The welded aluminium tower on a terrain robot has eight open tube ends, which collect rain and dirt and have sharp edges. Each needs a closure that ends flush with the tube's mouth. The tubes lie level; they are 25 mm square outside and 21 mm inside, with 2 mm inner corner radii. The closure carries no load beyond a knock from a hand or branch. Water that condenses inside must still get out, and hot air must escape while the tower is welded and its coating baked. That makes 40 a year.

A small flat plate set into the mouth closes the tube without adding length. It is laser cut from 2 mm 5052-H32, which matches the tube's wall, so both edges melt evenly in the weld.

The plate is 20.8 mm square with 2 mm corners. That leaves 0.1 mm a side: it drops in by hand, and the weld bridges the gap.

A notch 6 mm wide and 4 mm high, open at the middle of the plate's lower edge, lets air out during welding and baking, and water afterwards. It opens right down to the tube's floor, which a round hole can't do: a 3 mm hole that leaves 2.5 mm of metal to the edge, so that the weld does not run into it, has its lower rim 2.6 mm above the floor, and water up to that depth would stay in the tube. The weld must stop on each side of the notch, and the cap has to go in with the notch down.

The part in CadQuery (millimetres):

```python
"""Tower cap."""

import cadquery as cq

ALLOY_WALL = 2
CAP_T = 2
BAR = 25
NOTCH_W, NOTCH_H = 6, 4

size = BAR
wall = ALLOY_WALL

bore = size - 2 * wall - 0.2

cap = (
    cq.Workplane("XY")
    .rect(bore, bore)
    .extrude(CAP_T)
    .edges("|Z")
    .fillet(wall)
    .cut(
        cq.Workplane("XY")
        .center(0, -bore / 2)
        .box(NOTCH_W, 2 * NOTCH_H, 3 * CAP_T)  # vents the tube, and drains it down to its floor
    )
)

result = cap
```
